- Ends a carbon tail tube so that the aircraft's tail can be taken off by hand in the field. The tail stands on two such tubes, 840 mm apart, so it can't turn on either.
- Datum: the tube's aft end; distances run aft.
- Tube: 22 mm outside, 20 inside, with a 3.2 mm cross hole in one wall at −20.
- Tail side: a 17.94 mm spigot reaches forward to 0.3, its first 2.5 mm tapered, and its flange seats at 12.
- A loose ring, threaded M28 × 1 inside, comes forward over the joint from the tail and pulls the flange home. It reaches −10.
- A round electrical plug comes through the spigot, 12 mm across. Its 9 mm nose enters a 19.9 mm socket in the tube's end, from −14 to 0, which is fitted before this part.
- Load: 30 N sideways or vertically, about 100 mm aft of the seat: 3 N m.
- Dust, damp grass, repeated assembly.
- 400 a year.

Everything here is round and on one axis, and a thread that is used at every outing wants metal, so I turn it from 6061. Anodising keeps the aluminium from corroding against the carbon.

The bore is 22.1 mm and takes 28 mm of tube, up to a shoulder. That leaves 0.05 mm all round for glue. An M3 screw in a tapped hole at −20 enters the tube's cross hole, so the joint doesn't rest on glue alone.

Aft of the shoulder an 18 mm bore guides the spigot over 9.2 mm, behind its taper, and takes the sideways load. The 3 N m of bending is held by the ring. It pulls evenly, so its lever is the 13 mm from the axis to the edge of the end face: 3000 / 13 is about 230 N to keep the flange from tipping. At a friction of 0.2 that takes about 1.4 N m on the ring, which a hand can give.

The M28 thread is 12 mm long. Ahead of it and behind it the body is 26 mm, so the ring slides on straight before it meets the thread.

The part in FreeCAD (millimetres):

```python
"""Tube ferrule. Bonded and screwed on the tail tube, with the coupling's thread; z runs aft, and the tube's aft end is at z = 1166."""

import FreeCAD as App
import Part
from FreeCAD import Vector

TUBE_D = 22
TUBE_Y = (914, 1166)
PILOT_D = 18
FERRULE_Y, COUPLING_Y, COUPLING_THREAD, FERRULE_SCREW_Y = 1138, 1178, 28, 1146  # M28 x 1


def turned(*profile):
    """A body of revolution about z, from (radius, z)."""
    points = [Vector(r, 0, z) for r, z in profile]
    face = Part.Face(Part.makePolygon(points + points[:1]))
    return face.revolve(Vector(0, 0, 0), Vector(0, 0, 1), 360)


FERRULE_SCREW = Vector(13, 0, FERRULE_SCREW_Y)

bore, thread = TUBE_D / 2 + 0.05, COUPLING_THREAD / 2
ferrule = turned((bore + 0.4, FERRULE_Y), (12.5, FERRULE_Y), (13, FERRULE_Y + 0.5), (13, COUPLING_Y - 18), (thread, COUPLING_Y - 17), (thread, COUPLING_Y - 5),
                 (13, COUPLING_Y - 4), (13, COUPLING_Y), (PILOT_D / 2, COUPLING_Y), (PILOT_D / 2, TUBE_Y[1]), (bore, TUBE_Y[1]), (bore, FERRULE_Y + 0.4))
ferrule = ferrule.cut(Part.makeCylinder(3 / 2, 5, FERRULE_SCREW + Vector(-4, 0, 0), Vector(1, 0, 0)))

result = ferrule
Part.show(result)
```
